Film leaves a camera's gate round a free-running roller on each side, on its way to and from the rolls. These two rollers guide its back.
- Film: 35 mm wide, with its perforations in the outer 5 mm of each edge. The picture between them must not be touched.
- Pin: 4 mm, fixed, upright; its axis lies 5.5 behind the film's back.
- Window: 38.3 high and 15.5 wide, with the film's middle at half height. Its ends keep the roller in place.
- Film pull up to 5 N, at 38 mm a second.
- No oil may reach the film.
- Four a year.

The pin's distance from the film fixes the radius at 5.5, so the roller is 11 across. At 38 mm/s it makes 38 / (π × 11) = 1.1 turns a second under a few newtons. Acetal runs dry on a steel pin at that pace, which keeps oil away from the film and saves a bearing. The bore is 4.2, for an easy fit.

The middle is relieved to 10 mm over a length of 25, with a short cone at each end of the relief. The film then rides only on the outer 3.5 mm at each edge, on the perforations, and the picture hangs clear by 0.5.

A length of 38 leaves 0.3 in all in the window, and the roller reaches 1.5 past each edge of the film. The outer corners are chamfered.

It is turned from rod against a centre, since a slender acetal piece bends away from the tool, and the long bore is drilled from both ends.

The part in CadQuery (millimetres):

```python
"""Gate roller."""

import cadquery as cq

FILM_W = 35
ROLLER_D = 11
ROLLER_RELIEF = 0.5
ROLLER_LAND = 5
ROLLER_PIN_D = 4
GATE_ROLLER_L = 38


def half_section(corners):
    """The section of a turned piece, from (diameter, height) corners."""
    return cq.Workplane("XZ").polyline([(d / 2, z) for d, z in corners]).close()


length = GATE_ROLLER_L
middle = GATE_ROLLER_L / 2

bore, waist, half = ROLLER_PIN_D + 0.2, ROLLER_D - 2 * ROLLER_RELIEF, FILM_W / 2 - ROLLER_LAND
result = (
    half_section([
        (bore, 0), (ROLLER_D, 0), (ROLLER_D, middle - half - 1.5), (waist, middle - half), (waist, middle + half),
        (ROLLER_D, middle + half + 1.5), (ROLLER_D, length), (bore, length)])
    .revolve(360, (0, 0), (0, 1))
    .faces("<Z or >Z")
    .edges(cq.selectors.RadiusNthSelector(-1))
    .chamfer(0.4)
)
```
